Several rods of our robot end in a swinging joint, and I want one end piece for all of them. Datum: the joint pin's axis and the middle of the bearing.

The bearing is a needle bearing, 62 mm outside and 20 mm wide, between two support washers of 70 × 3 mm. Toward the casting that holds the pin follows a rubber seal of 72 × 5 mm, and on the other side a lock nut of 58 × 9 mm. That casting stands 24.5 mm from the middle plane. The rod starts 62 mm from the pin's axis. It is either a structural steel tube, 38.1 mm outside and 28.58 mm inside, or a 68 mm steel plug with a socket of 28.4 mm, 13 mm deep.

The worst rod is the spring balancer's, which pulls with 13.4 kN at full stretch. The joints swing through up to 151°, three shifts a day, in a hosed-down hall. Each robot has five, so 5,000 a year.

At 5,000 a year a pair of forging dies pays, and a forging in S355 welds well to the steel rods. It has 7° draft and 1.5 mm of stock on machined faces.

The head is 100 mm across, which leaves 19 mm of steel round the bearing at mid-height. It is 42 mm wide and so clears the casting by 3.5 mm. A 72 mm bore, 11 mm deep from each face, takes washer and seal on one side, and washer and most of the nut on the other. Between them lies a 20 mm land for the bearing. That land is bored 0.04 mm under 62 to grip the ring. All bores are finished after welding, so the heat can't pull them out of line.

On the nut's side the washer has a 1 mm gap round it, through which the hose's water would reach the bearing and rust it. So I close each joint there with a flat-topped cap of 1 mm zinc-plated steel with a rubber-coated rim, 72 mm across and 12 mm high. Once the nut is tight, it is pressed 6 mm deep into the 72 mm bore and stands 6 mm out of the face. That leaves 5 mm inside for the pin's end, which stands 3.5 mm out; a round dome of the same height would touch it. The bore is the same as on the seal's side.

The neck is 40 mm in diameter. A spigot of 28.2 × 12 mm enters either tube or plug, centres the eye and backs the weld. Round it a 3.5 mm bevel is left for the weld: 13.4 kN / (π × 36.5 × 3.5 mm) = 33 MPa.

The part in build123d (millimetres):

```python
"""Rod eye."""

import math
from collections import namedtuple
from functools import cache
from build123d import *

DRAFT = 1.5  # degrees, on sand castings
STOCK = 3  # on cast faces that are machined
GRIP = 0.04  # a bore that holds a bearing ring is this much tight: P7
LEAD_IN = 1  # chamfer at the mouth of a seat
RAMP, RAMP_ANGLE = 1.5, 30  # the longer one that an O-ring slides over
FLIP = Rot(180, 0, 0)
Seat = namedtuple("Seat", "name at face bores sealed", defaults=((), False))  # face: its diameter; bores: (diameter, depth), widest first; sealed: by an O-ring


def up(x, y, z):
    return Pos(x, y, z)


def down(x, y, z):
    return Pos(x, y, z) * FLIP


def ahead(x, y, z, way=1):
    return Pos(x, y, z) * Rot(0, 90 * way, 0)


def spun(points):
    """A solid about z through the points (radius, z)."""
    return Solid.revolve(Face(Wire.make_polygon([(r, 0, z) for r, z in points])), 360, Axis.Z)


def lead_in(seat):
    """The width of a seat's chamfers, and their angle from its axis."""
    return (RAMP, RAMP_ANGLE) if seat.sealed else (LEAD_IN, 45)


def bores(seats):
    """What the mill takes out: each seat's face, and its bores with their lead-ins."""
    cutters = []
    for seat in seats:
        points, level, (width, angle) = [(0, STOCK + 2), (seat.face / 2, STOCK + 2), (seat.face / 2, 0)], 0, lead_in(seat)
        for d, depth in seat.bores:
            points += [(d / 2 + width, level), (d / 2, level - width / math.tan(math.radians(angle))), (d / 2, level := -depth)]
        cutters.append(seat.at * spun([*points, (0, level)]))
    return cutters


def belt(circles):
    """The outline that runs anticlockwise round circles (x, y, radius); a negative radius is a hollow corner."""
    pairs = list(zip(circles, [*circles[1:], circles[0]]))
    normals = [math.atan2(b[1] - a[1], b[0] - a[0]) - math.acos((a[2] - b[2]) / math.dist(a[:2], b[:2])) for a, b in pairs]
    edges = []

    def on(circle, angle):
        return circle[0] + circle[2] * math.cos(angle), circle[1] + circle[2] * math.sin(angle)

    for k, (a, b) in enumerate(pairs):
        start, end = normals[k - 1], normals[k]
        if a[2]:
            turn = (end - start) % math.copysign(math.tau, a[2])
            edges.append(Edge.make_three_point_arc(on(a, start), on(a, start + turn / 2), on(a, end)))
        edges.append(Edge.make_line(on(a, end), on(b, end)))
    return Wire(edges)


def slab(circles, start, end, edge=0, draft=DRAFT, axis=Axis.Y):
    """An outline in x and z drawn along y (or in x and y along z) with draft, its far edge rounded."""
    plane = Plane.XZ.offset(-start) if axis == Axis.Y else Plane.XY.offset(start)
    wire = belt(circles) if len(circles) > 1 else Pos(*circles[0][:2]) * Wire.make_circle(circles[0][2])
    face, way = plane * Face(wire), axis.direction * (end - start)
    face = face if face.normal_at().dot(way) > 0 else -face
    solid = Solid.extrude_taper(face, way, draft) if draft else Solid.extrude(face, way)
    return solid.fillet(edge, solid.faces().sort_by(axis)[-1 if end > start else 0].edges()) if edge else solid


NEEDLE_BEARING = (45, 62, 20)
EYE_SEAL = (52, 72, 5)  # on the nut's side a pressed-in cap closes the same bore
EYE_R, EYE_HALF, EYE_NECK, EYE_NECK_D = 50, 21, 62, 40
EYE_SPIGOT, WELD_BEVEL = (28.2, 12), 3.5  # the spigot centres the eye and backs its weld
FORGE_DRAFT, FORGE_STOCK = 7, 1.5
EYE_SEATS = [Seat("bearing seat", up(0, 0, EYE_HALF), 106, [(EYE_SEAL[1], EYE_HALF - NEEDLE_BEARING[2] / 2), (NEEDLE_BEARING[1] - GRIP, EYE_HALF + NEEDLE_BEARING[2] / 2 + 1)]),
             Seat("seal seat", down(0, 0, -EYE_HALF), 106, [(EYE_SEAL[1], EYE_HALF - NEEDLE_BEARING[2] / 2)])]


@cache
def eye_form():
    high, lean, pocket = EYE_HALF + FORGE_STOCK, math.tan(math.radians(FORGE_DRAFT)), NEEDLE_BEARING[1] / 2 - FORGE_STOCK
    half = [(0, 3), (pocket - 6, 3), (pocket - 2.5, 6), (pocket, high), (EYE_R - high * lean - 3, high), (EYE_R - (high - 4) * lean, high - 4)]
    end = EYE_NECK + EYE_SPIGOT[1] + FORGE_STOCK
    with BuildPart() as form:
        add(spun([*half, (EYE_R, 0), *((r, -z) for r, z in half[::-1])]))
        wedge = slab([(end + EYE_NECK_D / 2 * lean, 0, 0), (end - 5 * lean, 25, 0), (38, 25, 0), (38, -25, 0), (end - 5 * lean, -25, 0)], -25, 25, draft=0)
        add(ahead(0, 0, 0) * Solid.make_cylinder(EYE_NECK_D / 2, end + 5) & wedge)
    return form.part


def on(origin, places):
    return [origin * at for at in places]


spigot, length, neck = EYE_SPIGOT[0] / 2, EYE_SPIGOT[1], EYE_NECK_D / 2
with BuildPart() as eye:
    add(eye_form())
    add(bores(EYE_SEATS), mode=Mode.SUBTRACT)
    add(ahead(EYE_NECK, 0, 0) * spun([(0, length), (spigot - LEAD_IN, length), (spigot, length - LEAD_IN), (spigot, 0), (neck - WELD_BEVEL, 0),
                                      (neck + 1, -WELD_BEVEL - 1), (neck + 1, 2 * length), (0, 2 * length)]), mode=Mode.SUBTRACT)

result = eye.part
```
